Behind the gear of a robot joint, this body holds the motor, and its front face is the datum. A bearing plate with an 85 mm spigot enters from the front; a stator 85 mm across lies 6.5 to 44.5 mm behind the datum, a bearing of 37 × 7 mm starts at 45.5 mm with a 1 mm wave spring behind it, then come a 72 × 16 mm brake on three M3 screws at 62 mm circle, with a slot for the motor's leads midway between two of them, and a 93 mm circuit board at 78 mm on four M3 at 86 mm circle, whose pins need room below it and where a key must reach a set screw 5 mm before the board. The body is clamped between gear and housing by eight M4 screws on a 102 mm circle, passing 233 Nm, and must enter bores of 112 and, from 3 mm back, 94 mm; 400 a year. Two M2 screws on the same 102 mm circle, opposite each other and midway between M4 screws, hold gear, bearing plate and body together before they go into the housing; their heads stand behind the flange, enter two pockets in the housing's seat and so clock the body there.

Everything here must share one axis, so the case is turned from 6061, which also leads the motor's heat into the housing.

One 85 mm bore takes both the stator and the bearing plate's spigot, so the front bearing and the stator are centred by the same cut. The stator is bonded. Peak motor torque of about 3 Nm puts under 0.01 MPa on that bond.

A wall behind the stator holds the rear bearing's 37 mm seat, with a 1.5 mm lip for the wave spring. The same wall takes the brake's three threads and a 5 mm hole for the motor's leads.

The flange is 111.8 mm across and 3 mm thick; the screws clamp it, so it passes the gear's torque by friction. The body is 93 mm, half a millimetre clear of the housing all round.

The rear skirt has a 78 mm bore round the brake. Two crossed slots, 52 mm wide and 6.5 mm deep, leave four posts for the board and make room for its pins and the key.

The model, in CadQuery:

```python
"""Large motor case. Its front face, the datum, lies at z = -37, and its rear points to -z; z = 0 is the gear's output face."""

import math
import cadquery as cq

LOOSE = 0.2  # comes off a flange that centres nothing
LEAD_IN = 0.5
PITCH = {3: 0.5}
CORE = {3: 2.5}
CLEAR = {2: 2.2, 4: 4.5}
FLANGE = 3  # of bearing plate and motor case
LIP = 1.5  # behind a bearing
WAVE_SPRING = 1
BOARD_POST = 4.2
ENCODER_ROOM = 7  # between brake and board
PIN_ROOM = 6.5  # the skirt is cut back under the board, to BOARD_POST from each screw
TIE_SCREW = (2, 10)
LEAD_ANGLE = 60  # where the motor's leads pass the brake

gear_d = 112
gear_l = 34
bolts = (102, 8, 4)  # gear to housing: circle, count, thread
outside, width, lip = 37, 7, 33.2  # bearing: outside, width, bore of the outer ring
stator = (85, 38)  # outside, length
case_d = 93
skirt_bore = 78
brake = (72, 16, 62)  # outside, length, screw circle
post_circle = 86
screw = 3  # of brake, board and cap
lead_d = screw * 2 - 1  # the hole for the motor's leads
relief = round(post_circle / math.sqrt(2) - 2 * BOARD_POST)  # width of the two slots across the skirt

front = -gear_l - FLANGE
seat = front - FLANGE
front_bearing = -gear_l - LIP - width
stator_end = front_bearing - 1 - stator[1]
rear_bearing = stator_end - 1 - width
brake_face = rear_bearing - WAVE_SPRING - LIP
board_face = brake_face - brake[1] - ENCODER_ROOM
wall = stator_end - 1 - brake_face

flange_r = (gear_d - LOOSE) / 2
case_r = case_d / 2
stator_r = stator[0] / 2
bearing_r = outside / 2
lip_r = round(lip + 0.4) / 2


def holes(z, circle_d, count, d, depth, start=0):
    """Round tools on a bolt circle, from z upward, or downward if the depth is negative."""
    return (
        cq.Workplane("XY", origin=(0, 0, z))
        .polarArray(circle_d / 2, start, 360, count)
        .circle(d / 2)
        .extrude(depth)
    )


# Flange, case and bores, with their lead-ins
motor_case = (
    cq.Workplane("XZ")
    .polyline([
        (stator_r + LEAD_IN, front),
        (flange_r, front),
        (flange_r, seat + LEAD_IN),
        (flange_r - LEAD_IN, seat),
        (case_r, seat),
        (case_r, board_face + LEAD_IN),
        (case_r - LEAD_IN, board_face),
        (skirt_bore / 2, board_face),
        (skirt_bore / 2, brake_face),
        (lip_r, brake_face),
        (lip_r, brake_face + LIP),
        (bearing_r, brake_face + LIP),
        (bearing_r, stator_end - 1 - LEAD_IN),
        (bearing_r + LEAD_IN, stator_end - 1),
        (stator_r - 2, stator_end - 1),
        (stator_r - 2, stator_end),
        (stator_r, stator_end),
        (stator_r, front - LEAD_IN),
    ])
    .close()
    .revolve(360, (0, 0), (0, 1))
)

# Slots across the skirt
for angle in (-45, 45):
    motor_case = motor_case.cut(
        cq.Workplane("XY", origin=(0, 0, board_face))
        .transformed(rotate=(0, 0, angle))
        .rect(gear_d, relief)
        .extrude(PIN_ROOM)
    )

# Flange holes: gear bolts and tie screws
motor_case = motor_case.cut(holes(front, bolts[0], bolts[1], CLEAR[bolts[2]], -FLANGE, 180 / bolts[1]))
motor_case = motor_case.cut(holes(front, bolts[0], 2, CLEAR[TIE_SCREW[0]], -FLANGE))

# Brake screws and the motor's leads
motor_case = motor_case.cut(holes(brake_face, brake[2], 3, screw, wall))
motor_case = motor_case.cut(holes(brake_face, brake[2], 1, lead_d, wall, LEAD_ANGLE))

# Board screws. A blind thread has its core hole three pitches deeper.
motor_case = motor_case.cut(holes(board_face, post_circle, 4, screw, 8))
motor_case = motor_case.cut(holes(board_face, post_circle, 4, CORE[screw], 8 + 3 * PITCH[screw]))

result = motor_case
```
